- Takes 2 W from a video chip inside a sealed camera ball to two metal posts, which lead it on.
- Datum: midway between the posts, at the height of their tops (mm).
- Posts: 24.8 to each side, 5.5 across flats, M3 thread in the top.
- Chip: 16 x 16, centred 1 mm in front of the line of posts, its face 1.3 below their tops.
- Between chip and strap goes a soft pad, 14 x 16 x 1.5, 3 W/m K.
- Room between the neighbours at the ends: 67.
- The ball turns and vibrates; no air moves inside it.
- One per pod, 100 pods a year.

The post tops and the squeezed pad already set the heights, so a flat strip does the job and needs no bend. The 1.5 mm pad is pressed to 1.3 mm and drops 2 x 0.0013 / (3 x 0.000224) = 3.9 K.

Half the heat goes each way. Through a section of 16 x 2 mm, 1 W over 24.8 mm costs 1 x 0.0248 / (138 x 0.000032) = 5.6 K. Half the thickness would double that, so I keep 2 mm, which also stays flat when the pad pushes back.

The strip is 57 mm long with corners rounded by 4 mm. It has a 3.4 mm hole over each post, with 2 mm of metal left at the end. Laser-cut 5052-H32 sheet gives outline and holes in one pass.

The part in FreeCAD (millimetres):

```python
"""Heat strap."""

import FreeCAD as App
import Part
from FreeCAD import Vector

CLEAR = {1.6: 1.8, 2: 2.2, 2.5: 2.7, 3: 3.4, 4: 4.5}
STRAP = (16, 57, 2)
STRAP_POST_Y = 24.8


width, length, thickness = STRAP
strap = Part.makeBox(width, length, thickness, Vector(-width / 2, -length / 2, 0))
corners = [e for e in strap.Edges if e.BoundBox.ZLength > thickness / 2]
strap = strap.makeFillet(4, corners)
for y in (STRAP_POST_Y, -STRAP_POST_Y):
    strap = strap.cut(Part.makeCylinder(CLEAR[3] / 2, thickness, Vector(0, y, 0)))

result = strap
Part.show(result)
```
